Design the swing-over handle of a folding luggage trolley; 100,000 a year. The datum is its pivot axis, with the trolley open.

It turns on 5 mm rivets between two frame legs whose inner faces are 190 mm apart, with a 0.5 mm washer each side. The frame's top bar, 12 mm round, lies 62 mm above the pivots and in line with them. Open, the handle must stand parallel to the frame and rest against the rear of that bar's corners.

A 5 mm wire catch turns in the handle 68 mm above the pivots and 12 mm behind them. Its ends enter from between the legs and press outward inside them, 185 mm apart. A sleeve grip bored 11.4 and 100 mm long goes on the top; it is 15.4 mm thick.

Folded, the handle hangs down, and the floor line is 427 mm below the pivots. Open, the grip should be as high as that allows. The hand pulls with 48 N, at times half as much again, in rain.

A U of 12 mm tube suits the grip and gives hollow legs for the catch's ends. Fitted between washers, the legs' axes stand at ±88.5 at the pivots; they close in to ±84.5 at the grip.

Straight legs would hit the top bar and lean. Each therefore slants back 12 mm over the first 48 mm and then has a knee, which sets it exactly one tube diameter behind the frame. The grip's axis is 419 mm from the pivots: hanging, its 7.7 mm radius ends just inside the 427 mm floor line.

With 1.2 mm wall, the moment at the catch is 48 × 351 / 2 = 8,400 N·mm per leg, about 90 MPa. S355 has ample margin.

The tube is CNC bent at a 32 mm radius and drilled through at the pivots. The catch's 5.2 mm holes go through the inner walls only, so that the far walls can stop its ends. A drill cannot get between the legs, so these are punched. Chromium plating protects it.

CAD program (FreeCAD, mm):

```python
"""Handle, drawn hanging from its pivot axis, grip down. Open, it is turned half round about x: -z is then up and +y to the rear."""

import math

import FreeCAD as App
import Part
from FreeCAD import Vector

TUBE_D = 12
TUBE_WALL = 1.2  # frame and handle
TUBE_R = 32
FRAME_X = 101
ROD_HOLE = 5.2
PIVOT_WASHER = (5.1, 10, 0.5)  # bore, outside, thickness: DIN 988
HANDLE_X = FRAME_X - TUBE_D - PIVOT_WASHER[2]
HANDLE_END_X = 84.5
HANDLE_L = 419
HANDLE_TAIL = 19
KNEE_Z = 48
KNEE_Y = TUBE_D  # the open handle lies behind the top bar, parallel to the frame
CATCH_Z = 68


def both_sides(*points):
    """The corners of a symmetric bent piece, from those of its right half."""
    return [Vector(-x, y, z) for x, y, z in points] + [Vector(x, y, z) for x, y, z in reversed(points) if x]


def rounded(corners, radius):
    """Centre line through the corners, each rounded with an arc."""
    edges = []
    start = corners[0]
    for before, corner, after in zip(corners, corners[1:], corners[2:]):
        u = (before - corner).normalize()
        v = (after - corner).normalize()
        half = u.getAngle(v) / 2
        arc_start = corner + u * (radius / math.tan(half))
        arc_end = corner + v * (radius / math.tan(half))
        arc_mid = corner + (u + v).normalize() * (radius / math.sin(half) - radius)
        edges.append(Part.LineSegment(start, arc_start).toShape())
        edges.append(Part.Arc(arc_start, arc_mid, arc_end).toShape())
        start = arc_end
    edges.append(Part.LineSegment(start, corners[-1]).toShape())
    return Part.Wire(edges)


def swept(corners, radius, d, wall):
    """Tube along a centre line with rounded corners."""
    path = rounded(corners, radius)
    direction = corners[1] - corners[0]
    outside, bore = [
        path.makePipeShell([Part.Wire(Part.makeCircle(r, corners[0], direction))], True, False)
        for r in (d / 2, d / 2 - wall)
    ]
    return outside.cut(bore)


HANDLE_HOLES = [(0, 0, ROD_HOLE, HANDLE_X + TUBE_D), (KNEE_Y, -CATCH_Z, ROD_HOLE, HANDLE_X)]
HANDLE_TIP = (HANDLE_X, -HANDLE_TAIL * KNEE_Y / KNEE_Z, HANDLE_TAIL)

corners = both_sides(HANDLE_TIP, (HANDLE_X, KNEE_Y, -KNEE_Z), (HANDLE_END_X, KNEE_Y, -HANDLE_L))
piece = swept(corners, TUBE_R, TUBE_D, TUBE_WALL)

for y, z, d, reach in HANDLE_HOLES:
    piece = piece.cut(Part.makeCylinder(d / 2, 2 * reach, Vector(-reach, y, z), Vector(1, 0, 0)))

result = piece
Part.show(result)
```
